- Front half of a pipette controller's handle; it guides and stops the thumb lever.
- Heights from the lower shoulder, depths forward from the axis, in mm.
- Rear half, at the axis plane: outside radius 20.5 at height 0, 21.5 at 45; six tabs 5 × 1.2 × 2; four hooks inside the necks, catching at depth 4.3.
- Half of each thread: cone 36 × 3, heights -9 to 0; ring 42 × 2, 82 to 88.5.
- Lever: plate 16 wide, face at depth 14.55; stub at height 45, foot 9 × 4.5 to depth 16, tip at 24. Travel ±5, then 50 N.
- Dome at height 66: 16.4 across, flange 19, face at depth 17.7.
- Valve body, held at height 19.9: barrel 13.7 across, riser 7.2 at depth 9.
- Filter, 25 across, top at 3.5: pushes up with 25 N. Its tip, 4.5 across at the root, passes up through the floor into a rubber socket.
- Socket: flange 12 across, underside at 5.6; the floor keeps it from dropping out.
- 0 to 35 °C, ethanol wipes; 50,000 a year.

Slot, dome hole, ribs and half threads can all lie along one pull, so I mould the shell in ABS, 2 mm thick, parted through the axis. Only the notches for the hooks need a slide at each neck.

- **Thumb hollow.** The handle's radius at the stub is about 21.5 mm, which would leave only 2.5 mm of stub for the thumb. An oval hollow bares about 6 mm.
- **Slot.** Its length is 9 + 2 × 5 = 19 mm, so its ends stop the foot. Over 4.5 × 1.3 mm the 50 N averages 8.5 MPa. The ends are still to be tested.
- **Guides.** A collar round the slot stands 0.15 mm from the lever's plate, and rails leave 0.2 mm at each edge.
- **Floor.** The filter's 25 N acts about 7 mm from the wall. Over 20 mm of width and 1.7 mm of thickness that is 175 / 9.6 = 18 MPa, against about 40 for ABS.

CAD program (build123d, mm):

```python
"""Front shell."""

from functools import cache
from build123d import *

DRAFT, DRAFT_ANGLE = 0.01, 0.6  # bores, sleeves and ribs: mm a mm, and degrees
SLOPE = 0.05  # draft of the shells' shoulders
PLAY, RUN, ROOT_R = 0.1, 0.15, 0.4  # RUN: a side, where moulded pieces slide or nest
THREAD_DEPTH, THREAD_PLAY, FLANK = 0.85, 0.15, 0.58  # flanks of 30 degrees
MALE_TURNS = 2
CONE_H = 37.5
LIP_T = 1.8
NOSE_D, NOSE_PITCH, NOSE_L, NOSE_BORE, NOSE_START = 36, 3, 9, 30, 1.1  # right-hand thread
SHELL_H, WALL, SHOULDER_R = 82, 2, 3.7
WAIST = [(20.5, 0), (20.5, 18), (20.9, 35), (21.7, 48), (23.2, 61), (25.2, 71), (28.2, SHELL_H)]
NECK_D, NECK_PITCH, NECK_L, NECK_BORE, NECK_START = 42, 2, 6.5, 36.4, 1.7  # right-hand thread
HOLLOW_FLOOR = [(-17, -20), (-17, 5), (-17, 28), (-17.8, 42), (-20.2, 56), (-25.2, 70), (-30.5, 80)]  # y, z
HOLLOW_Z, HOLLOW_W, HOLLOW_L, HOLLOW_BLEND = 50, 24, 52, 6  # the thumb hollow's oval
HOLLOW_RUN = 2.6  # its wall, mm a mm of depth
SLOT_Z, SLOT_L, SLOT_W = 45, 19, 4.8
DOME_Z, DOME_D = 66, 16.4
TICK_X, TICK_PITCH, TICK_W, TICK_T, TICK_DEPTH = 7, 7.7, 4, 1.1, 0.3  # the lever's three positions
RIB_T, CRADLE_T, FLOOR_T, FLOOR_BORE, RAIL_Z, RAIL_L = 1.2, 1, 1.3, 6, 42, 26
TABS, TAB_L, TAB_T, TAB_H = (0.12, 0.4, 0.68), 5, 1.2, 2  # places as shares of the waist
HOOK_W, HOOK_T, HOOK_H, HOOK_ROOT, BARB, BARB_Z = 4, 1, 6.3, 8, 0.5, 4.3  # each catches 0.4 deep, bent by 3%
HOOKS = [(NOSE_BORE, HOOK_W / 2 + 2 * PLAY - NOSE_L), (NECK_BORE, SHELL_H + NECK_L - HOOK_W / 2 - 2 * PLAY)]  # bore and height
VALVE_Z = 53
VALVE_WALL = 1.6
HEAD_T = 2
BEAD_SINK = 0.1
SEAT_Z = 18
SEAT_T = 2
BARREL_BORE = 10.5
RISER_Y = -9
RISER_D = 7.2
SPRING_L = 12
LID_T = 1.5
SPRING_RIB_H = 1.5
HEAD_Z = SEAT_Z + SEAT_T - BEAD_SINK
SPRING_Z = HEAD_Z + HEAD_T
BODY_FOOT = SPRING_Z + SPRING_L + SPRING_RIB_H
BARREL_R = BARREL_BORE / 2 + VALVE_WALL
CRADLE_Z = (LID_T + CRADLE_T / 2 + 2 * RUN - BODY_FOOT, DOME_Z - VALVE_Z)
PLATE_W = 16
PLATE_T = 1.8
DOME_Y = -16.3
DOME_FLANGE_D = 19
DOME_FLANGE_T = 1.4
PLATE_Y = RISER_Y - RISER_D / 2 - RUN
GUIDE_Y = PLATE_Y - PLATE_T - RUN
ADAPTER_L = 36
ADAPTER_SQUEEZE = 0.8
FILTER_D = 25
FILTER_T = 4
ADAPTER_AT = LIP_T - ADAPTER_SQUEEZE
FILTER_AT = ADAPTER_AT + ADAPTER_L
FLOOR_Z = FILTER_AT + FILTER_T + FLOOR_T / 2 + DRAFT * FILTER_D / 2 - CONE_H


def thread_ridge(d, pitch, start, turns, inside=False):
    """The ridge of a thread of major diameter d, rising from the height start at the rear."""
    way = -1 if inside else 1
    crest = d / 2 - (THREAD_DEPTH - THREAD_PLAY) * inside
    half, depth = (pitch / 2 - FLANK * (THREAD_DEPTH - THREAD_PLAY) - THREAD_PLAY) / 2, THREAD_DEPTH + 2 * PLAY
    with BuildPart() as ridge:
        with BuildLine():
            Helix(pitch, pitch * turns, crest, center=(0, 0, start))
        with BuildSketch(Plane.XZ):
            with Locations((crest, start)):
                Polygon((0, -half), (0, half), (-way * depth, half + FLANK * depth), (-way * depth, -half - FLANK * depth), align=None)
        sweep(is_frenet=True)
    return Rot(0, 0, 90) * ridge.part


@cache
def handle(inset=0):
    """The round, waisted handle with its two necks, or all that lies inset under its skin."""
    nose, neck = (r + (bore / 2 - r) * inset / WALL for r, bore in ((NOSE_D / 2 - THREAD_DEPTH, NOSE_BORE), (NECK_D / 2 - THREAD_DEPTH, NECK_BORE)))
    low = nose, inset - SLOPE * (WAIST[0][0] - inset - nose)
    high = neck, SHELL_H - inset + SLOPE * (WAIST[-1][0] - inset - neck)
    with BuildPart() as body:
        with BuildSketch(Plane.YZ) as outline:
            with BuildLine():
                waist = Spline([(r - inset, min(max(z, inset), SHELL_H - inset)) for r, z in WAIST])
                Polyline(waist @ 1, high, (neck, SHELL_H + NECK_L), (0, SHELL_H + NECK_L), (0, -NOSE_L), (nose, -NOSE_L), low, waist @ 0)
            make_face()
            for corner, radius in ((waist @ 1, SHOULDER_R - inset), (waist @ 0, 0.3 + inset / 3), (low, ROOT_R), (high, ROOT_R)):
                fillet(outline.vertices().sort_by_distance(corner)[0], radius)
        revolve(axis=Axis.Z)
    return body.part


def thumb_hollow(inset=0):
    """The scoop round the lever: an oval dish whose floor rises to the dome."""
    floor_y = HOLLOW_FLOOR[0][0] + inset
    with BuildPart() as scoop:
        for rise in (-1, 12):
            with BuildSketch(Plane.XZ.offset(rise - floor_y)):
                with Locations((0, HOLLOW_Z)):
                    Ellipse(HOLLOW_L / 2 + HOLLOW_RUN * rise, HOLLOW_W / 2 + HOLLOW_RUN * rise, rotation=90)
        loft()
        with BuildSketch(Plane.YZ.offset(-SHELL_H)):
            with BuildLine():
                floor = Spline([(y + inset, z) for y, z in HOLLOW_FLOOR])
                Polyline(floor @ 1, (-SHELL_H, HOLLOW_FLOOR[-1][1]), (-SHELL_H, HOLLOW_FLOOR[0][1]), floor @ 0)
            make_face()
        extrude(amount=2 * SHELL_H, mode=Mode.INTERSECT)
        if not inset:
            fillet(scoop.edges().sort_by(Axis.Y)[-1], HOLLOW_BLEND)
    return scoop.part


def neck_threads():
    """Each shell carries one half of both"""
    return [thread_ridge(NOSE_D, NOSE_PITCH, NOSE_START - NOSE_L, MALE_TURNS), thread_ridge(NECK_D, NECK_PITCH, SHELL_H + NECK_START, MALE_TURNS)]


def tab_places():
    """Along the inner edge of both seams"""
    seams = [Edge.make_spline([Vector(side * (r - WALL + 0.2), 0, z) for r, z in WAIST]) for side in (1, -1)]
    return [Plane(seam @ share, x_dir=seam % share, z_dir=(0, -1, 0)) for seam in seams for share in TABS]


def hook_places():
    """At both seams, just inside the mouth of each neck, with y outward and z toward the front"""
    return [Plane((side * (bore / 2 - ROOT_R), 0, z), x_dir=(0, 0, -side), z_dir=(0, -1, 0)) for bore, z in HOOKS for side in (1, -1)]


def hook(play=0):
    """A snap hook on a root that runs into the rear shell's neck; with play, its notch in the front shell's, open to the mouth"""
    half, lean = HOOK_W / 2 + 3 * play, DRAFT * (HOOK_ROOT + HOOK_H)
    back, catch, tip = -HOOK_T - PLAY - play, BARB_Z - 1.5 * play, HOOK_H + 2 * play
    with BuildPart() as arm:
        with BuildSketch(Plane.YZ):
            Polygon((back, -HOOK_ROOT), (WALL - BARB, 0), (play + ROOT_R, 0), (play + PLAY / 2, ROOT_R), (play, catch), (BARB + play, catch),
                    (BARB + play, BARB_Z + 0.3), (play - 0.3, tip), (back + lean, tip), align=None)
        extrude(amount=HOOK_W, both=True)
        with BuildSketch(Plane.XZ):
            Polygon((-half - lean, -HOOK_ROOT), (half + lean, -HOOK_ROOT), (half, tip), (-half, tip), align=None)
        extrude(amount=WALL, both=True, mode=Mode.INTERSECT)
    return arm.part


def bulkhead(side, z, thickness, bore):
    """A wall across the rear (1) or front (-1) shell, notched round the axis"""
    with BuildPart() as wall:
        with BuildSketch(Plane((0, 0, z), x_dir=(1, 0, 0), z_dir=(0, side, 0))):
            Rectangle(2 * WAIST[-1][0], thickness)
        extrude(amount=WAIST[-1][0], taper=-DRAFT_ANGLE)
        add(handle(WALL / 2), mode=Mode.INTERSECT)
        Cylinder(bore / 2, 2 * SHELL_H, mode=Mode.SUBTRACT)
    return wall.part


def bulkheads(side, cradles):
    """The floor takes the pipette's push through the filter and traps the socket; the cradles hold the valve body"""
    with BuildPart() as walls:
        add([bulkhead(side, VALVE_Z + z, CRADLE_T, 2 * (BARREL_R + RUN)) for z in cradles])
        with BuildSketch():
            SlotCenterPoint((0, RISER_Y / 2), (0, RISER_Y), RISER_D + 2 * RUN)
        extrude(amount=SHELL_H, mode=Mode.SUBTRACT)
        add(bulkhead(side, FLOOR_Z, FLOOR_T, FLOOR_BORE))
    return walls.part


def front_openings():
    """The lever's slot and the dome's hole, which widen outward."""
    with BuildPart() as openings:
        with BuildSketch(Plane.XZ.offset(-GUIDE_Y - PLAY)):
            with Locations((0, SLOT_Z)):
                SlotOverall(SLOT_L, SLOT_W, rotation=90)
        with BuildSketch(Plane.XZ.offset(DOME_FLANGE_T - DOME_Y - PLAY)):
            with Locations((0, DOME_Z)):
                Circle(DOME_D / 2 + RUN)
        extrude(amount=15, taper=-DRAFT_ANGLE)
    return openings.part


with BuildPart() as room:
    add(handle(WALL))
    add(thumb_hollow(WALL), mode=Mode.SUBTRACT)
with BuildPart() as guides:
    with BuildSketch(Plane.XZ.offset(-GUIDE_Y)):  # collar and spine keep the lever's plate on the riser
        with Locations((0, SLOT_Z)):
            SlotOverall(SLOT_L + 2 * RIB_T, SLOT_W + 2 * RIB_T, rotation=90)
            Rectangle(RIB_T, SLOT_Z - VALVE_Z - CRADLE_Z[0], align=(Align.CENTER, Align.MAX))
    with BuildSketch(Plane.XZ.offset(-PLATE_Y)):  # rails beside the lever
        with Locations((0, RAIL_Z)), GridLocations(PLATE_W + RIB_T + 4 * PLAY, 0, 2, 1):
            Rectangle(RIB_T, RAIL_L)
    with BuildSketch(Plane.XZ.offset(DOME_FLANGE_T - DOME_Y)):  # keeps the dome's flange on its boss
        with Locations((0, DOME_Z)):
            Circle(DOME_FLANGE_D / 2)
    extrude(amount=15, taper=-DRAFT_ANGLE)
    add(handle(WALL / 2), mode=Mode.INTERSECT)
    add(bulkheads(-1, CRADLE_Z[:1]))
    add(thumb_hollow(WALL / 2), mode=Mode.SUBTRACT)
with BuildPart() as ticks:  # fill, hold, deliver
    with BuildSketch(Plane.XZ.offset(-GUIDE_Y)):
        with Locations((TICK_X, SLOT_Z)):
            Rectangle(TICK_W, TICK_T)
            with PolarLocations(TICK_PITCH, 2, start_angle=90):
                RegularPolygon(TICK_W / 3 ** 0.5, 3)
    extrude(amount=10)
    add(thumb_hollow(TICK_DEPTH), mode=Mode.INTERSECT)
with BuildPart() as shell:
    add(handle())
    add(thumb_hollow(), mode=Mode.SUBTRACT)
    fillet(shell.edges(Select.NEW), HOLLOW_BLEND)
    add(room.part, mode=Mode.SUBTRACT)
    add(neck_threads())
    split(bisect_by=Plane.XZ, keep=Keep.TOP)
    add(guides.part)
    add([front_openings(), ticks.part], mode=Mode.SUBTRACT)
    with BuildSketch(*tab_places()):
        Rectangle(TAB_L + 2 * RUN, TAB_T + 2 * RUN)
    extrude(amount=TAB_H + 3 * PLAY, taper=3, mode=Mode.SUBTRACT)
    add([place * hook(PLAY) for place in hook_places()], mode=Mode.SUBTRACT)

result = shell.part
```
